A sprung arm that carries a robot's drive wheel swings ±3.7° about this pin, at every ramp and floor joint. All positions are from the arm's middle. Two oil-soaked sintered bushes, bored 12 H7, turn on the pin from 11.8 to 23.8 mm on each side. The fixed fork's cheeks, bored 12 mm, hold it from 24 to 34 mm on each side. One cheek has an M4 thread that meets the pin squarely at 29 mm. With the robot's weight on the wheel and the motor pulling hard, each bush passes on about 1 kN. The pin must neither turn nor wander in the fork, and must come out for service. We make two a year.

Sintered bushes want a hard, smooth partner, so the pin is tool steel: turned, hardened, then ground to 11.97 mm. That leaves about 0.03 mm in the bushes for oil.

Load passes from each bush to the cheek beside it, 11 mm further out. The bending moment is about 11 N m, or 67 MPa in a 12 mm pin, so a plain solid pin is enough.

The set screw lands in a groove 5 mm wide and 0.5 mm deep, centred at 29 mm. The groove stops the pin from wandering. It also keeps the screw's burr below the ground surface, so the pin can still be drawn through the bushes. It lies wholly inside the cheek.

At 70 mm the pin stands 1 mm out of each cheek, and chamfered ends lead it in.

The part in CadQuery (millimetres):

```python
"""Pivot pin."""

import cadquery as cq

LEAD = 0.5  # lead-in chamfer

PIVOT_PIN = dict(d=11.97, length=70, m=4, groove=29)  # ground to 12 f7 for the bushes, which close to H7; a set screw holds it by a groove
PIN_GROOVE = 0.5

pin = PIVOT_PIN

end, neck = pin["length"] / 2, pin["d"] - 2 * PIN_GROOVE

groove = (
    cq.Workplane("XY", origin=(0, 0, pin["groove"]))
    .circle(pin["d"] / 2 + 1)
    .circle(neck / 2)
    .extrude((pin["m"] + 1) / 2, both=True)
)

result = (
    cq.Workplane("XY")
    .circle(pin["d"] / 2)
    .extrude(end, both=True)
    .faces("<Z or >Z")
    .edges()
    .chamfer(LEAD)
    .cut(groove)
)
```
